Needed 2,000 times a year, this cap closes the lower end of a gripper's air cylinder and stops the piston. Heights are from the retaining ring's upper face, on which it rests. The bore is 33.2 mm from 1.25 mm up to a step at 4.3 mm; below 1.25 mm it widens to 34 mm, in a lead-in at 20° to the axis. A 30 × 1.5 mm nitrile O-ring must seal it against 0.6 MPa. The piston's flat underside comes down to 4.5 mm and lands with up to 436 N, 60 times a minute; from its middle hangs a bolt head 8.5 mm across and 3.5 mm high. Air enters from the side at 4 to 6 mm and must get under the piston.

At 0.6 MPa the air pushes on 866 mm² with 519 N, all of it towards the ring. Aluminium is enough; the cap is turned from bar and anodised.

It is 33.12 mm across and 4.1 mm thick, so it floats 0.2 mm under the step and the ring alone carries it. The groove's floor is 30.8 mm across. That leaves 1.2 mm for the 1.5 mm cord, a squeeze of 20 per cent.

A raised ring, 15 mm outside and 0.4 mm high, is the stop. Around it a gap stays open, through which air reaches most of the piston. Inside it a dish 10 mm wide and 3.7 mm deep clears the bolt head by 0.2 mm. Its floor is 0.8 mm thick and, were its edge held rigid, would see about 0.75 × 0.6 × (5 / 0.8)² = 18 MPa. But the cap is carried only at its rim, so it bends as a whole and stretches the floor too: that makes about 30 MPa, under the air and at each landing alike. Aluminium 6061-T6 yields at about 240 MPa.

The part in build123d (millimetres):

```python
"""Cap."""

from build123d import *

CAP_BORE = 33.2  # stepped down, so that the cap's O-ring passes the ring's groove untouched and is squeezed on a lead-in
CAP_GROOVE = (30.8, 2)
CAP_T = 4.1
CAP_PLAY = 0.08
CAP_LAND, CAP_EDGE = 0.8, 0.2  # above its groove
CAP_BOSS_D, CAP_BOSS_H, CAP_DISH_D, CAP_DISH_DEPTH = 15, 0.4, 10, 3.7  # closed stop, and room for the bolt's head
CAP_GROOVE_TOP = CAP_T - CAP_LAND


def turned(points):
    """A solid of revolution about Z through (radius, z) points."""
    with BuildPart() as solid:
        with BuildSketch(Plane.XZ):
            Polygon(*points, align=None)
        revolve(axis=Axis.Z)
    return solid.part


r, root_r, groove_z = (CAP_BORE - CAP_PLAY) / 2, CAP_GROOVE[0] / 2, CAP_GROOVE_TOP - CAP_GROOVE[1]
top = CAP_T + CAP_BOSS_H
with BuildPart() as cap:
    add(turned([
        (0, 0), (r, 0), (r, groove_z), (root_r, groove_z), (root_r, CAP_GROOVE_TOP), (r, CAP_GROOVE_TOP), (r, CAP_T - CAP_EDGE), (r - CAP_EDGE, CAP_T),
        (CAP_BOSS_D / 2 + CAP_BOSS_H, CAP_T), (CAP_BOSS_D / 2, top), (CAP_DISH_D / 2, top), (CAP_DISH_D / 2, top - CAP_DISH_DEPTH), (0, top - CAP_DISH_DEPTH),
    ]))

result = cap.part
```
